A vacuum gripper's body is an aluminium extrusion, 130 mm wide and 46 mm high, open at both ends; this part closes one end airtight. The chamber inside works at −65 kPa. A rubber gasket, 91 × 42 mm and 2 mm thick, covers its opening, centred 21.5 mm below the body's top, and should be squeezed by about a fifth. The body has four M5 threads, 14 mm deep, at 51 mm to each side of the middle and 10 and 39 mm below the top. Robot errors knock the ends against cartons and conveyor sides, so nothing sharp or proud is wanted. At one end of the gripper, the ejector's silencer passes over the cap, 3.5 mm above the body's top. With two per gripper, the need is 300 a year.

Knocks matter more than pressure here: 65 kPa over the gasket's area pulls the cap on with only 250 N. I therefore make it a solid 12 mm plate of 6061 that stands 3 mm past the body all round, 136 × 52 mm, so it meets an obstacle before the extrusion's edges do. That leaves 0.5 mm under the silencer. The outline's corners are rounded or bevelled, but that alone would leave the rims of both faces as sharp right angles, which the brief rules out. The outer rim therefore has a 2 mm radius and the inner one, which overhangs the body, a 1 mm chamfer, which takes up only 1 of the 3 mm of overhang; a hand router does both after the laser.

The gasket lies in a milled pocket, 92 × 43 mm and 1.6 mm deep. When the cap seats metal to metal, the 2 mm rubber is squeezed by 0.4 mm, a fifth, however hard the screws are pulled.

Four countersunk M5 × 25 screws lie flush and reach 13 mm into the body's 14 mm threads.

The outline is laser-cut, the holes are drilled and countersunk in a jig, and only the pocket needs the mill. Paint finishes it.

The model, in CadQuery:

```python
"""End cap, lying on the face that meets the body. The origin is the middle of the body's top edge; y points up the body and z out of its end.
The heights in GASKET_Z and END_BOLTS, called z there, run along y here."""

import cadquery as cq

GRIPPER_WIDTH = 130
GRIPPER_H = 46
END_CAP_T = 12
RIM_RADIUS, RIM_CHAMFER = 2, 1  # on the outer face's rim, and on the inner one's, which overhangs the body
GASKET = (91, 42)
GASKET_Z = -21.5
GASKET_POCKET = 1.6
END_BOLTS = [(y, z) for y in (-51, 51) for z in (-10, -39)]
CLEAR = {2.5: 2.9, 3: 3.4, 4: 4.5, 5: 5.5, 6: 6.6, 8: 9, 10: 11, 12: 13.5}
SUNK_HEAD = 2.24  # ISO 10642, in diameters


def end_cap_blank(grow):
    w, top, low = GRIPPER_WIDTH / 2 + grow, grow, -GRIPPER_H - grow
    return (
        cq.Workplane("XY")
        .polyline([(10 - w, top), (w - 10, top), (w, top - 10), (w, low), (-w, low), (-w, top - 10)])
        .close()
        .extrude(END_CAP_T)
        .edges("|Z")
        .edges("not <Y")
        .fillet(5)
        .edges("|Z and <Y")
        .fillet(8)
    )


def gasket_pocket(grow=0):
    return (
        cq.Workplane("XY", origin=(0, GASKET_Z, 0))
        .rect(GASKET[0] + 2 * grow, GASKET[1] + 2 * grow)
        .extrude(GASKET_POCKET)
        .edges("|Z")
        .fillet(6 + grow)
    )


cap = (
    end_cap_blank(3)
    .faces(">Z")
    .edges()
    .fillet(RIM_RADIUS)
    .faces("<Z")
    .edges()
    .chamfer(RIM_CHAMFER)
    .cut(gasket_pocket(0.5))
)

result = (
    cap.faces(">Z")
    .workplane(origin=(0, 0, 0))
    .pushPoints(END_BOLTS)
    .cskHole(CLEAR[5], SUNK_HEAD * 5, 90)
)
```
